A robotic mower of up to 9 kg needs the lower half of its dry housing, closed by a lid 137 mm above ground on a 3.5 mm seal cord. Measured back from the rear axle, the cutting head stands at x = -162: its 200 mm guard rises to 90 mm above ground, and its guide has six screws on a 134 mm circle at 110 mm height. Two 42 mm gearmotors lie on the axle line, 102 mm up, with their mounting faces 110 mm either side of the middle, a 46.8 mm spigot and screws on a 50 mm square; each passes on up to 6 N m. A 16 mm caster bush stands at x = -326, and a battery of 70 x 96 x 23 mm enters from below, behind the axle; boards lie at 128 mm. A hatch on six screws shuts the battery in, and two 11 mm sockets pass through the roof of its bay. A bellows with a 2 mm lip, clamped under the guide, closes the opening round the cutting head. The floating cover stands on four posts, screwed on at 137 mm height at x = -195 and 88, 116 mm either side of the middle. The charging nose hangs at the caster from two screws, 30 mm either side of the middle and 108 mm up; its two leads come in through grommets in 8 mm holes. The mower is carried by hand, hosed down and lives outdoors; 30,000 a year.

The tub has to hold every drive in line and stay tight, so I make it one moulding. PP-GF30 is stiff enough with 3.8 mm walls, takes up hardly any water and is cheap for the largest chassis part.

The floor lies at 91 mm over the guard and drops to 56 mm from x = -57, just behind it, which gives depth for the motors and the battery bay. A chimney with a 112 mm bore rises to 108 mm round the cutting head, so the opening's rim stands well above the floor.

Twelve lid bosses hang outside the wall on webs; no lid screw pierces the dry room. The rim carries a 3 mm tongue that presses the seal. The motor collars lie across the mould's pull and take a slide each. Board towers are cored from below to avoid thick spots, and wall roots are rounded. A hollow grip at the tail takes the fingers.

CAD program (CadQuery, mm):

```python
"""Tub."""

import math
import cadquery as cq

DRAFT = 1.0
PILOT_4, PILOT_3 = 3.1, 2.3  # thread-forming screws 3.9 and 2.9
BOSS_4, BOSS_3 = 8.6, 6.6
TUB_WALL, TUB_FRONT, TUB_REAR, TUB_HALF = 3.8, -306, 122, 100
TUB_PLAN = [(TUB_FRONT, TUB_HALF, 36), (TUB_REAR, TUB_HALF, 26)]
RIM_Z, FLOOR_Z, SUMP_Z, SUMP_X = 137, 91, 56, -57
TONGUE_H = 3
LID_SCREW_OFF = 8
LID_SCREWS = [
    *((x, side * (TUB_HALF + LID_SCREW_OFF), side * 90) for x in (-245, -150, -58, 56) for side in (-1, 1)),
    *((x, side * 52, way) for x, way in ((TUB_FRONT - LID_SCREW_OFF, 180), (TUB_REAR + LID_SCREW_OFF, 0)) for side in (-1, 1)),
]
GRIP = [(TUB_REAR - 14, 40, 10), (TUB_REAR + 26, 40, 10)]
BAY, BAY_Z = [(26, 64, 4), (98, 64, 4)], 83
BATTERY = (70, 96, 23)
BATTERY_AT = ((BAY[0][0] + BAY[1][0]) / 2, -15.2)  # it lies to the left, which leaves 30 for fingers at its plug
HATCH_SCREWS = [*((x, side * 75) for x in (38, 88) for side in (-1, 1)), (BAY[0][0] - 10, 0), (BAY[1][0] + 10, 0)]
BAY_LEAD = (72, 49.5)
USB_AT = (40, 49.5)
PANEL_D = 11
GROMMETS, GROMMET_HOLE = [(-282, side * 56) for side in (-1, 1)], 8
FORK_XS, FORK_Y, FORK_Z, SIGNAL_LEAD, CHARGE_LEAD = (-140, -195), 82, 114, 3.4, 2.2  # slotted wall ribs hold the leads
POSTS = [(x, side * 116) for x in (-195, 88) for side in (-1, 1)]
AXLE_Z = 102
GEARBOX_Y = 110
GEARBOX_D = 42
MOUNT_PITCH = 50
MOUNT_SPIGOT = 46.8
HOUSING_RING_Z = -9
HOUSING_SEAT = 45.1
DISC_X = -162
BELLOWS_LIP = 2
BELLOWS_SQUEEZE = 0.3
CHIMNEY_R, CHIMNEY_Z = 56, 108
GUIDE_Z = CHIMNEY_Z + BELLOWS_LIP - BELLOWS_SQUEEZE
GUIDE_PCD = 134
GUIDE_SCREWS = 6
CASTER_X = -326
BUSH_D = 16
BUSH_Z = 87
BUSH_TOP = 109
WELL_R = 14
BUSH_FLANGE = 2
BUSH_PRESS = 0.08
NOSE_SCREW_Y = 30
NOSE_Z = 108
BOARD_Z = 128
MAIN_HOLES = [(x, side * 79) for x in (-42, 77) for side in (-1, 1)]
FRONT_HOLES = [(-268, side * 40) for side in (-1, 1)]


def lean(height, angle=DRAFT):
    return abs(height) * math.tan(math.radians(angle))


def polar(r, angle):
    return r * math.cos(math.radians(angle)), r * math.sin(math.radians(angle))


def bolt_circle(pcd, count, start=0):
    return [polar(pcd / 2, start + k * 360 / count) for k in range(count)]


def outline(corners, workplane, grow=0.0):
    """A closed wire with rounded corners (u, v, radius), grown all round."""
    clockwise = sum(p[0] * q[1] - p[1] * q[0] for p, q in zip(corners, [*corners[1:], corners[0]])) < 0
    corners = corners[::-1] if clockwise else corners
    points, ends = [cq.Vector(c[0], c[1], 0) for c in corners], []
    for k, p in enumerate(points):
        a, b = (points[k - 1] - p).normalized(), (points[(k + 1) % len(points)] - p).normalized()
        half, convex = a.getAngle(b) / 2, math.copysign(1, b.cross(a).z)
        inward, r = (a + b).normalized(), corners[k][2] and max(corners[k][2] + convex * grow, 0.3)
        p = p - inward * (convex * grow / math.sin(half))
        ends.append((p + a * (r / math.tan(half)), p + inward * (r / math.sin(half) - r), p + b * (r / math.tan(half)), r))
    wire = workplane.moveTo(ends[-1][2].x, ends[-1][2].y)
    for start, middle, end, r in ends:
        wire = wire.lineTo(start.x, start.y)
        if r:
            wire = wire.threePointArc((middle.x, middle.y), (end.x, end.y))
    return wire.close()


def both_sides(corners):
    return [*corners, *((u, -v, r) for u, v, r in reversed(corners))]


def across(corners, grow=0.0, half=260):
    """A side view drawn right through."""
    return outline(corners, cq.Workplane("XZ", origin=(0, half, 0)), grow).extrude(2 * half)


def drafted(half, z0, z1, grow=0.0, angle=DRAFT):
    """A plan, from its right half, that narrows by the draft from z0 to z1."""
    solid = outline(both_sides(half), cq.Workplane("XY", origin=(0, 0, z0)), grow).extrude(abs(z1 - z0), taper=angle)
    return solid if z1 > z0 else solid.rotate((0, 0, z0), (1, 0, z0), 180)


def peg(d, z0, z1, at=(0, 0), angle=DRAFT):
    """A round boss or core pin that narrows by the draft from z0 to z1."""
    base = cq.Plane(origin=(*at, z0), xDir=(1, 0, 0), normal=(0, 0, z1 - z0))
    height = abs(z1 - z0)
    if angle:
        solid = cq.Solid.makeCone(d / 2, d / 2 - lean(height, angle), height)
    else:
        solid = cq.Solid.makeCylinder(d / 2, height)
    return cq.Workplane(obj=solid.moved(cq.Location(base)))


def rib(x0, x1, thick, z0, z1, angle=0.6):
    return drafted([(x0, thick / 2, 0), (x1, thick / 2, 0)], z0, z1, angle=angle)


def eased(solid, r):
    """With the edges of its top rounded."""
    return solid.faces(">Z").edges().fillet(r)


def upright(edge):
    return edge.BoundingBox().zlen > edge.Length() / 2


def placed(parts, places=(cq.Location(),)):
    """All the parts, at each of the places."""
    return cq.Workplane().newObject([solid.moved(place) for part in parts for solid in part.solids().vals() for place in places])


def blended(body, tool, r, only=lambda edge: True):
    """The body with the tool joined on, and the edges where they meet rounded."""
    whole = body.union(tool)
    old = [*body.edges().vals(), *tool.edges().vals()]
    new = cq.Compound.makeCompound(whole.edges().vals()).cut(*old).Edges()
    return whole.newObject([edge for edge in new if only(edge)]).fillet(r)


def tub_body(inset=0.0):
    """The tub's outside, or the room inside it. The floor steps up over the cutting head."""
    top = RIM_Z + (TONGUE_H if inset else 0)
    step = across([(-400, FLOOR_Z, 0), (SUMP_X - 1, FLOOR_Z, 5), (SUMP_X, SUMP_Z, 9), (SUMP_X + 200, SUMP_Z, 0), (SUMP_X + 200, 0, 0), (-400, 0, 0)], inset)
    body = drafted(TUB_PLAN, top, SUMP_Z - 5, -inset).cut(step)
    return body.faces("<Z").edges(">X").fillet(5 - inset)


def hanging_boss(off):
    """A screw boss outside the tub's wall, on a web."""
    boss = peg(BOSS_4, RIM_Z, RIM_Z - 17).union(rib(-off - 1.5, 0, 2.8, RIM_Z, RIM_Z - 17))
    boss = boss.edges().filter(lambda edge: upright(edge) and -BOSS_4 / 2 <= edge.Center().x <= 0).fillet(TUB_WALL / 4)
    return boss.cut(peg(PILOT_4, RIM_Z, RIM_Z - 14, angle=0.5))


def wheel_plane(side, y=GEARBOX_Y):
    """On the axle, with z pointing out toward that side's wheel."""
    return cq.Plane(origin=(0, side * y, AXLE_Z), xDir=(-side, 0, 0), normal=(0, side, 0))


def mount_holes():
    return [(a * MOUNT_PITCH / 2, b * MOUNT_PITCH / 2) for a in (-1, 1) for b in (-1, 1)]


def collar_bore():
    """Pilot for the mount, then the seat of the O-ring that seals on the gearbox's housing."""
    pilot, seat, clear, ring = MOUNT_SPIGOT / 2 + 0.1, HOUSING_SEAT / 2, GEARBOX_D / 2 + 0.3, HOUSING_RING_Z
    section = [(0, 0), (pilot + 0.6, 0), (pilot + 0.06, -0.6), (pilot, ring + 2), (seat, ring + 1.2), (seat, ring - 1.4), (clear + 0.07, ring - 1.4), (clear, -18), (0, -18)]
    return cq.Workplane("XZ").polyline(section).close().revolve(360, (0, 0, 0), (0, 1, 0))


floor, sump, stand, root = FLOOR_Z + TUB_WALL - 1, SUMP_Z + TUB_WALL - 1, GEARBOX_Y - TUB_HALF + 2, TUB_WALL / 4
towers = [(at, sump) for at in MAIN_HOLES] + [(at, floor) for at in FRONT_HOLES]
caster, well, columns = (CASTER_X, 0), BUSH_TOP - BUSH_FLANGE, [(CASTER_X, side * NOSE_SCREW_Y) for side in (-1, 1)]

tub = tub_body()

# lid and post bosses
places = [cq.Location((x, y, 0), (0, 0, 1), way) for x, y, way in LID_SCREWS]
tub = blended(tub, placed([hanging_boss(LID_SCREW_OFF)], places), root, upright)
places = [cq.Location((x, y, 0), (0, 0, 1), math.copysign(90, y)) for x, y in POSTS]
tub = blended(tub, placed([hanging_boss(abs(POSTS[0][1]) - TUB_HALF)], places), root, upright)

# carrying grip
grip = drafted(GRIP, RIM_Z, RIM_Z - 24).cut(eased(drafted(GRIP, RIM_Z - 24, RIM_Z - TUB_WALL, -TUB_WALL), TUB_WALL / 2))
tub = blended(tub, grip, TUB_WALL / 2)

# caster tower on its shelf, with the columns for cap and charging nose
tub = tub.union(drafted([(CASTER_X - 8, NOSE_SCREW_Y + 7, 6), (TUB_FRONT + 2, NOSE_SCREW_Y + 7, 0)], RIM_Z, RIM_Z - TUB_WALL))
ribs = [
    rib(CASTER_X + 2, TUB_FRONT + 2.5, 3, RIM_Z, z).translate((0, side * y, 0))
    for y, z in ((7, FLOOR_Z + 6), (NOSE_SCREW_Y, NOSE_Z))
    for side in (-1, 1)
]
tub = blended(tub, placed(ribs), root)
tub = (
    tub.union(placed([peg(2 * (WELL_R + 3.4), RIM_Z, well - TUB_WALL, caster), peg(BUSH_D + 2 * TUB_WALL + 0.6, well, BUSH_Z, caster)]))
    .union(placed([peg(BOSS_4 + 0.4, RIM_Z, NOSE_Z, at) for at in columns]))
    .union(drafted(TUB_PLAN, RIM_Z, RIM_Z + TONGUE_H))
    .cut(placed([peg(2 * WELL_R, RIM_Z, well, caster), peg(BUSH_D - BUSH_PRESS, well, BUSH_Z, caster, 0), peg(BUSH_D + 0.8, well, well - 1, caster, 24)]))
    .cut(placed([peg(PILOT_4, z0, z1, at, 0.5) for at in columns for z0, z1 in ((RIM_Z, RIM_Z - 12), (NOSE_Z, NOSE_Z + 12))]))
)

# gearmotor collars
wheels = [cq.Location(wheel_plane(side)) for side in (-1, 1)]
tub = blended(tub, placed([peg(MOUNT_SPIGOT + 7, -stand, 0)], wheels), TUB_WALL / 2)
tub = (
    tub.union(placed([peg(BOSS_4 + 0.4, -stand, 0, at) for at in mount_holes()], wheels))
    .cut(placed([peg(PILOT_4, 0, -11, at, 0.5) for at in mount_holes()], wheels))
    .cut(placed([collar_bore()], wheels))
    .cut(tub_body(TUB_WALL))
)

# chimney for the cutting head, and the bosses of its guide
disc = [cq.Location((DISC_X, 0, 0))]
tub = blended(tub, placed([peg(2 * (CHIMNEY_R + TUB_WALL), floor, CHIMNEY_Z)], disc), TUB_WALL / 2)
tub = tub.cut(placed([peg(2 * CHIMNEY_R, FLOOR_Z, CHIMNEY_Z)], disc))
tub = tub.edges(cq.selectors.NearestToPointSelector((DISC_X, 0, FLOOR_Z))).fillet(1.5 * TUB_WALL)
tub = blended(tub, placed([peg(BOSS_4 + 0.4, floor, GUIDE_Z, at) for at in bolt_circle(GUIDE_PCD, GUIDE_SCREWS)], disc), 0.8 * root)
tub = tub.cut(placed([peg(PILOT_4, GUIDE_Z, GUIDE_Z - 13, at, 0.5) for at in bolt_circle(GUIDE_PCD, GUIDE_SCREWS)], disc))

places = [cq.Location((0, side * 72, 0)) for side in (-1, 1)]
tub = blended(tub, placed([rib(-275, SUMP_X - 4, 2.4, floor, floor + 9)], places), root)
for side, lead in ((-1, SIGNAL_LEAD), (1, CHARGE_LEAD)):
    slot = rib(-3, 3, lead + 0.2, FORK_Z + 9, FORK_Z).rotate((0, 0, 0), (0, 0, 1), 90)
    fork = rib(-6, TUB_HALF - FORK_Y - 2, 2.6, floor, FORK_Z + 9).cut(slot)
    places = [cq.Location((x, side * FORK_Y, 0), (0, 0, 1), side * 90) for x in FORK_XS]
    tub = blended(tub, placed([fork], places), root)

# battery bay, open to the underside
tub = blended(tub, eased(drafted(BAY, sump, BAY_Z + TUB_WALL, TUB_WALL), 1.5 * TUB_WALL), 0.4 * TUB_WALL)
tub = (
    tub.union(placed([peg(BOSS_4, sump, SUMP_Z + 15, at) for at in HATCH_SCREWS]))
    .cut(placed([eased(drafted(BAY, SUMP_Z, BAY_Z), TUB_WALL / 2), *(peg(PILOT_4, SUMP_Z, SUMP_Z + 12.5, at, 0.5) for at in HATCH_SCREWS)]))
    .union(rib(BAY[0][0] - 1, BAY[0][0] + 36, 2.4, BAY_Z + 1, BAY_Z - 12).translate((0, BATTERY_AT[1] + BATTERY[1] / 2 + 1.5, 0)))
    .cut(placed([peg(PANEL_D + 0.3, BAY_Z, BAY_Z + TUB_WALL, at, 0) for at in (BAY_LEAD, USB_AT)]))
)

# board towers, cored from below
for at, z in towers:
    tub = blended(tub, peg(BOSS_3 + 2 * lean(BOARD_Z - z, 2), z, BOARD_Z, at, 2), root)
    tub = tub.cut(placed([peg(PILOT_3, BOARD_Z, BOARD_Z - 9.5, at, 0.5), peg(2.4 + 2 * lean(BOARD_Z - z - 10, 2), z - TUB_WALL + 1, BOARD_Z - 12, at, 2)]))
tub = tub.cut(placed([peg(GROMMET_HOLE, FLOOR_Z, FLOOR_Z + TUB_WALL, at, 0) for at in GROMMETS]))

result = tub
```
